Design the top half of a small quadcopter's body and arms, 100,000 a year. Datum: floor under the centre, z up.

The lower half ends at z 64. From rotor axes at x, y ±86, arms run inboard at 52° to the x axis, 17 mm wide after 18 mm and 25 mm after 80. From below, 1.7 mm screws pass towers ending at z 70.5 and 73.9, 26 and 72 mm inboard. At x -11.5, y 50 a 1.4 mm one passes a tower ending at z 68.4.

At each rotor an 18.5 mm round cap comes through, joined by a 14 mm motor hump 12.15 mm inboard. Hold the cap's flange down at z 75.8. Three posts, 14.8 mm out at 0 and ±85° to the arm, end at z 68 and take 1.4 mm screws from above. On top, at z 76.5, stands a propeller guard; its 1.4 mm screw comes from above, 11.8 mm outboard, and reaches z 72.7.

Cover an aerial reaching z 92 near the centre. Keep down the lamp boards, backs at z 63.5, 45 mm inboard. Leave room for a 3 mm nose lamp that lies in the seam at x 0, from y -36 forward (-y). Stop the battery door's catch, a springy tongue with its top at z 60.5, from rising past z 61.8 at x 0, y 40. Each rotor lifts 0.54 N, and 1 m falls must be survived.

Lift bends an arm's root with only 0.54 N x 80 mm = 43 N mm, so falls set the choice: polypropylene, which bends before it cracks. It is injection moulded with a 0.7 mm skin, filled through a gate on the dome at x, y 0, 10 mm ahead of its crown, so that all four rotors lie 122 mm from it in plan and the arms fill alike.

The arms have a top and two flanks, and close with the lower half into a box. The dome rises to z 100 over the aerial and runs into the arms with a 5 mm radius.

The hole for the motor hump cuts away much of the arm's top just where it meets the pod. Its edge is therefore turned down as a 0.7 mm rim to z 71.5, which carries the load round the motor. The pod's top skin traps the cap's flange.

Bosses of 3.4 mm with 1.35 mm pilots take the arm screws. Sunk wells bring the pod screws' heads down to the posts. Thin blades end 0.1 mm above the lamp boards, so they hold them without keeping the seam open.

The model, in build123d:

```python
"""Upper shell."""

import functools
import math
from build123d import *

SKIN, WALL = 0.7, 0.9           # of the skin; of seats and flanges
DRAFT = 1.0
ROTOR_AT = 86
ARM_ANGLE = 52
SEAM = 64
ARM_HALF = 7.3                  # half width of an arm at the rotor's axis
ARM_FLARE = 0.066               # and what it gains for each mm inboard
ARM_STRAIGHT = (-50, -80)       # where its nose or tail edge and its side edge run into the curves between the arms
UPPER_LEVELS = [(SEAM, 0), (72, 0.5), (83, 6)]          # height, inset
CROWN_TOP, CROWN_R, CROWN_EDGE = 82.5, 830, 4
BELLY = 59
DOME_AT, DOME = (0, 10, 50), (34, 52, 50)               # centre and half axes
LEDGE = [(76, 32, 37), (84.5, 28.5, 33.5)]              # height, half width, half length
LEDGE_Y, BLEND = 8, 5                                   # the dome runs into the arms with this radius
FINS = [[(77, -42, 2.5, -76, 7.5), (84.3, -59, 1.3, -63, 2)],       # height, outer end and its half width, inner end and its half width
        [(75.5, -20, 3, -53, 7), (82, -38, 2.2, -44, 3.4)]]
STRAKE, STRAKE_TOP, STRAKE_RUN = 0.6, 67.5, (-12, -50, -66)
ARM_SCREWS, ARM_PILOT = [(-26, 69.6), (-72, 73)], 7.1   # place and height of the seat; the pilot ends just under the skin
TAIL_SCREW, TAIL_SEAT = (-11.5, 50), 67.5               # ties the shells together at the tail; height of its seat
BIG_PILOT = 1.35
BIG_BOSS = 3.4
SMALL_PILOT = 1.1
SMALL_HOLE = 1.6
SMALL_WELL = 3.0
SMALL_BOSS = 3.1
PILOT_DEPTH = 5
PLAY = 0.2                      # across a moulded locating fit
HOLD_GAP = 0.1                  # under a rib that holds a part down, so that the seam still shuts
POD_R, POD_TOP, POD_REBATE = 17.5, 76.5, (1.6, 0.6)
CHEEK_AT, CHEEK_RISE = -8.5, 25                         # from here the pod's top rises toward the motor's hump
POD_SCREW_R, POD_SCREW_ANGLES, POD_POST_TOP = 14.8, (-85, 0, 85), 68
CAP_R = 9.25
HUMP_R = 7
CAP_BASE = POD_TOP - SKIN - WALL
RIM_LOW, RIM_RUN = 71.5, (-21, -17, -14, -7.5)          # the rim under the hump's keyhole: its lowest edge, and where that falls, runs level and rises
MODULE = 0.3
PINION_TEETH = 11
WHEEL_TEETH = 70
MOTOR_AT = -MODULE * (PINION_TEETH + WHEEL_TEETH) / 2
GUARD_SCREW_AT = 11.8
DOOR_T = 1.3
DOOR_LIP = 1.5
HINGE_Y = 37.2
HOOK_Y = HINGE_Y + DOOR_T / 2 + DOOR_LIP + 0.05
LATCH_STOP = 61.8
LAMP_AT = -45
LENS_SEAT = 61.6
LENS_WALL = 1.1
LAMP_BOARD = (16, 5.6, 0.8)
NOSE_LAMP_Y = -36
SIDES = [(1, -1), (1, 1), (-1, 1), (-1, -1)]
PODS = [Location((x * ROTOR_AT, y * ROTOR_AT, 0), (0, 0, y * (ARM_ANGLE if x > 0 else 180 - ARM_ANGLE))) for x, y in SIDES]
LAMP_BACK = LENS_SEAT + LENS_WALL + LAMP_BOARD[2]


def tan(degrees):
    return math.tan(math.radians(degrees))


def polar(r, degrees):
    return r * math.cos(math.radians(degrees)), r * math.sin(math.radians(degrees))


POD_SCREWS = [polar(POD_SCREW_R, a) for a in POD_SCREW_ANGLES]


def on_arms(*spots):
    """The same spots on each of the four arms."""
    return [pod * Location((x, y, 0)) for pod in PODS for x, y in spots]


def turned(profile, at=(0, 0)):
    """A body of revolution about an upright axis, from (radius, height) corners."""
    with BuildPart() as part:
        with BuildSketch(Plane.XZ):
            Polygon(*profile, align=None)
        revolve(axis=Axis.Z)
    return part.part.moved(Location(at))


def pin(d, tip, root, draft=DRAFT):
    """An upright boss or core pin: d across at the height tip, widening toward root."""
    return turned([(0, tip), (d / 2, tip), (d / 2 + abs(root - tip) * tan(draft), root), (0, root)])


def rod(d, y0, y1, z):
    """A cylinder along y."""
    return Solid.make_cylinder(d / 2, y1 - y0, Plane((0, y0, z), z_dir=(0, 1, 0)))


def lofted(*outlines):
    """A body with straight flanks through outlines of corners in space."""
    loft = Solid.make_loft([Wire.make_polygon(o) for o in outlines], ruled=True)
    return Solid(Shell([Face(flank.outer_wire()) if flank.is_planar else flank for flank in loft.faces()])).fix()


def pad(x0, x1, y0, y1, tip, root, draft=DRAFT):
    """An upright rib or pocket with these sides at the height tip, widening toward root."""
    return lofted(*([(x0 - e, y0 - e, z), (x1 + e, y0 - e, z), (x1 + e, y1 + e, z), (x0 - e, y1 + e, z)] for z, e in ((tip, 0), (root, abs(root - tip) * tan(draft)))))


def ovals(rows):
    """A body through level ellipses: height, middle in y, half width, half length."""
    return Solid.make_loft([Wire([Edge.make_ellipse(b, a, Plane((0, y, z), x_dir=(0, 1, 0)))]) for z, y, a, b in rows], ruled=True)


def arm_half(x):
    return ARM_HALF - x * ARM_FLARE


def frame_outline(z, inset, end, round_ends=False):
    """The X in plan: four tapering arms, joined by tangent curves."""
    arms = []
    for (sx, sy), pod in zip(SIDES, PODS):
        runs = ARM_STRAIGHT[::-sx * sy]
        stations = [(runs[0], -1), (end, -1), (end, 1), (runs[1], 1)]
        arms.append([(pod * Location((x, side * (arm_half(x) - inset), z))).position for x, side in stations])
    edges = []
    for arm, after in zip(arms, arms[1:] + arms[:1]):
        tip = Edge.make_tangent_arc(arm[1], arm[1] - arm[0], arm[2]) if round_ends else Edge.make_line(arm[1], arm[2])
        edges += [Edge.make_line(arm[0], arm[1]), tip, Edge.make_line(arm[2], arm[3]), Edge.make_tangent_arc(arm[3], arm[3] - arm[2], after[0])]
    return Wire(edges)


def blended(arms, dome, r):
    """Two bodies as one, with the creases between them rounded."""
    body = (arms + dome).solid()
    creases = [edge for edge in body.edges() if all(part.shell().distance_to(edge @ t) < 0.01 for part in (arms, dome) for t in (0.3, 0.7))]
    return body.fillet(r, creases)


def pod_tier(r, top, inset):
    """A drum whose top rises inboard, as a cheek to each side of the motor's hump."""
    base, knee = SEAM - inset, CHEEK_AT - inset * tan(CHEEK_RISE / 2)
    with BuildPart() as tier:
        add(turned([(0, base), (r - inset, base), (r - inset - 0.4, CROWN_TOP), (0, CROWN_TOP)]))
        with BuildSketch(Plane.XZ):
            Polygon((20, BELLY), (20, top - inset), (knee, top - inset), (knee - 11, top - inset + 11 * tan(CHEEK_RISE)), (knee - 11, BELLY), align=None)
        extrude(amount=20, both=True, mode=Mode.INTERSECT)
    return tier.part


@functools.cache
def upper_form(inset=0.0):
    """The outside of the upper shell; with an inset, what lies that far under it."""
    base = SEAM - inset
    levels = [(base, inset), (UPPER_LEVELS[1][0] - inset / 4, UPPER_LEVELS[1][1] + inset), (UPPER_LEVELS[2][0], UPPER_LEVELS[2][1] + inset * 1.12)]
    pod = pod_tier(POD_R, POD_TOP - POD_REBATE[1], inset) + pod_tier(POD_R - POD_REBATE[0], POD_TOP, inset)
    with BuildPart() as dome:
        Sphere(1, arc_size1=0, align=None, rotation=(0, 0, 90))
        scale(by=tuple(half - inset for half in DOME), about=(0, 0, 0))
    with BuildPart() as form:
        with BuildSketch(Plane.XZ):
            with BuildLine():
                crown = CenterArc((0, CROWN_TOP - CROWN_R), CROWN_R - inset, 90, -9)
                Polyline(crown @ 1, ((crown @ 1).X, BELLY), (0, BELLY), crown @ 0)
            make_face()
        revolve(axis=Axis.Z)
        add(Solid.make_loft([frame_outline(z, i, MOTOR_AT, True) for z, i in levels], ruled=True), mode=Mode.INTERSECT)
        fillet(form.faces().sort_by(Axis.Z)[-1].outer_wire().edges(), CROWN_EDGE - inset)
        split(bisect_by=Plane.XY.offset(base))
        add(blended(form.part, split(dome.part.moved(Location(DOME_AT)), Plane.XY.offset(base), mode=Mode.PRIVATE), BLEND + inset), mode=Mode.REPLACE)
        add(ovals([(z - inset, LEDGE_Y, a - inset * 0.75, b - inset * 0.75) for z, a, b in LEDGE]))
        with Locations(PODS):
            add(pod)
            for fin in FINS:
                add(lofted(*([(x0, inset * 0.8 - w0, z - inset), (x0, w0 - inset * 0.8, z - inset), (x1, w1 - inset * 0.8, z - inset), (x1, inset * 0.8 - w1, z - inset)] for z, x0, w0, x1, w1 in fin)))
    return form.part


def strake():
    """The raised band along both flanks of an arm."""
    def outline(z, proud):
        flank = [(x, arm_half(x) + p) for x, p in zip(STRAKE_RUN, (proud, proud, proud - 1))]
        return [(x, y, z) for x, y in flank] + [(x, -y, z) for x, y in flank[::-1]]
    return lofted(outline(SEAM, STRAKE), outline(STRAKE_TOP, STRAKE - 0.2), outline(STRAKE_TOP + 0.8, -0.6))


def lamp_blade(root):
    """It reaches down past the seam and holds a lamp's board on its lens"""
    return pad(-0.25, 0.25, -1.8, 1.8, LAMP_BACK + HOLD_GAP, root, 0.5)


def keyhole_rim(inset=0.0):
    """The edge of the hump's keyhole is turned down, and carries the arm's top round it into the pod; with an inset, what lies that far inside it."""
    with BuildPart() as rim:
        with BuildSketch(Plane.XZ):
            edge = [(x, z + inset) for x, z in zip(RIM_RUN, (POD_TOP, RIM_LOW, RIM_LOW, POD_TOP))]
            Polygon(*edge, (RIM_RUN[-1], CROWN_TOP), (RIM_RUN[0], CROWN_TOP), align=None)
        extrude(amount=POD_R, both=True)
        with Locations((MOTOR_AT, 0)):
            add(pin(2 * (HUMP_R + SKIN - inset) + PLAY, RIM_LOW - 1, 86, 0.5), mode=Mode.INTERSECT)
    return rim.part


with BuildPart() as room:
    add(upper_form(SKIN))
    for x, seat in ARM_SCREWS:
        with Locations(on_arms((x, 0))):
            add(pin(BIG_BOSS, seat + WALL, 86, 0.5), mode=Mode.SUBTRACT)
    with Locations(TAIL_SCREW):                             # its pilot runs up to the sloping skin
        add(pin(SMALL_BOSS, TAIL_SEAT + WALL, 86, 0.5) - pin(SMALL_PILOT, 87, SEAM, 0), mode=Mode.SUBTRACT)
    with Locations(PODS):
        add(keyhole_rim(), mode=Mode.SUBTRACT)
    with Locations(on_arms((LAMP_AT, 0))):
        add(lamp_blade(86), mode=Mode.SUBTRACT)
    add(pad(-0.3, 0.3, HOOK_Y + 0.7, 70, SEAM - 2, 95, 0.5), mode=Mode.SUBTRACT)      # web that limits the stroke of the door's catch
    with Locations(on_arms(*POD_SCREWS)):
        add(pin(SMALL_WELL + 2 * SKIN, POD_POST_TOP, POD_TOP), mode=Mode.SUBTRACT)
    with Locations(on_arms((GUARD_SCREW_AT, 0))):
        add(pin(SMALL_BOSS, POD_TOP - PILOT_DEPTH - 0.8, POD_TOP, 0.6), mode=Mode.SUBTRACT)
with BuildPart() as shell:
    add(upper_form())
    with Locations(PODS):
        add(strake())
    add(room.part, mode=Mode.SUBTRACT)
    add(pad(-0.28, 0.28, HOOK_Y + 0.8, HOOK_Y + 8, LATCH_STOP, SEAM + 0.5, 0))
    with Locations(on_arms((LAMP_AT, 0))):
        add(lamp_blade(SEAM))
    with Locations(PODS):                                   # keyholes for the caps
        add([pin(2 * CAP_R + PLAY, CAP_BASE, 80, 0.5), pin(2 * HUMP_R + PLAY, RIM_LOW - 1, 83, 0.5).moved(Location((MOTOR_AT, 0, 0)))], mode=Mode.SUBTRACT)
    with Locations(on_arms(*POD_SCREWS)):
        add([pin(SMALL_WELL, POD_POST_TOP + WALL, 78, 0.6), pin(SMALL_HOLE, POD_POST_TOP - 1, 70, 0)], mode=Mode.SUBTRACT)
    with Locations(on_arms((GUARD_SCREW_AT, 0))):
        add(pin(SMALL_PILOT, POD_TOP - PILOT_DEPTH, 78, 0), mode=Mode.SUBTRACT)
    for x, seat in ARM_SCREWS:
        with Locations(on_arms((x, 0))):
            add(pin(BIG_PILOT, seat + ARM_PILOT, SEAM, 0), mode=Mode.SUBTRACT)
    add(rod(3 + PLAY, NOSE_LAMP_Y - 6, NOSE_LAMP_Y, SEAM), mode=Mode.SUBTRACT)       # 3 mm LED

result = shell.part
```
